- One piece used three times in a row: on the shaft that pans a camera, and as two idlers between it and the motor.
- Axes: 36 mm apart, in one line. The last idler meets an 18-tooth pinion, module 0.8, 20°, at 25.2 mm.
- Shafts: the pan shaft is 12.03 mm and the gear is pressed on it. The idlers' studs are 11.94 mm and the gears run on them.
- Room: 40 mm wide; 8.5 mm high including the studs' clips.
- The gear on the pan shaft carries a 3 mm hardened pin, 14 mm from its centre, which runs in a groove in the floor and stops the camera at the ends of its travel.
- Load: 1 N m peak at the pan shaft, about 5 rpm.
- Greased and dry. 180 a year.

With module 0.8 and 36 mm between equal gears, each has 36 / 0.8 = 45 teeth. Against the pinion that gives 2.5:1. The tips measure 37.6 mm and clear the room's sides by 1.2 mm.

A peak of 1 N m puts 1 / 0.018 = 56 N on a tooth. At 4 mm thick the root sees about 45 MPa, so brass is strong enough, and it runs well on stainless studs without a bush.

A 12.00 mm bore does for both uses: tight on the pan shaft, free on the studs. A 0.3 mm chamfer on one side helps the press.

The stop pin's hole is reamed to 2.98 mm, and 1.5 mm of metal remains between it and the tooth roots. At 1 N m the pin takes 71 N. All three gears have the hole, though only one uses it; one drawing and one batch are simpler than two. They are turned from bar and hobbed.

The model, in CadQuery:

```python
"""Pan gear."""

from math import acos, cos, degrees, pi, radians, sin, tan
import cadquery as cq

SIDES = (-1, 1)  # left, right
UNDERSIZE = 0.02
HEAD_MODULE = 0.8
HEAD_TEETH = 45
HEAD_GEAR_T = 4
TRUNNION_D = 12
STOP_R = 14


def polar(radius, angle):
    return radius * cos(radians(angle)), radius * sin(radians(angle))


def flank(module, teeth, backlash):
    """Radius and half angle of a 20 degree involute tooth at its root, and at three places up to its tip."""
    pitch, involute = module * teeth / 2, lambda a: tan(a) - a
    base, root, tip = pitch * cos(radians(20)), pitch - 1.25 * module, pitch + module
    half = lambda r: degrees((pi * module / 2 - backlash) / (2 * pitch) + involute(radians(20)) - involute(acos(min(1, base / r))))
    low = max(base, root + 0.3 * module)
    return [(r, half(r)) for r in (root, low, (low + tip) / 2, tip)]


def gear_outline(module, teeth, backlash):
    """A spur gear's outline, with a tooth on +x."""
    rows, step = flank(module, teeth, backlash), 360 / teeth
    outline = cq.Workplane("XY").moveTo(*polar(rows[0][0], -rows[0][1]))
    for k in range(teeth):
        a, b = ([polar(r, k * step + s * half) for r, half in rows] for s in SIDES)
        outline = (
            outline.lineTo(*a[1])
            .threePointArc(a[2], a[3])
            .threePointArc(polar(rows[3][0], k * step), b[3])
            .threePointArc(b[2], b[1])
            .lineTo(*b[0])
            .threePointArc(polar(rows[0][0], (k + 0.5) * step), polar(rows[0][0], (k + 1) * step - rows[0][1]))
        )
    return outline.close()


HEAD_BACKLASH = 0.05
STOP_PIN = (3, 6)

gear = (
    gear_outline(HEAD_MODULE, HEAD_TEETH, HEAD_BACKLASH)
    .extrude(HEAD_GEAR_T)
    .faces(">Z")
    .workplane(origin=(0, 0, 0))
    .hole(TRUNNION_D)
    .faces("<Z")
    .edges(cq.selectors.NearestToPointSelector((0, 0, 0)))
    .chamfer(0.3)
    .faces(">Z")
    .workplane(origin=(0, 0, 0))
    .pushPoints([(STOP_R, 0)])
    .hole(STOP_PIN[0] - UNDERSIZE)
)

result = gear
```
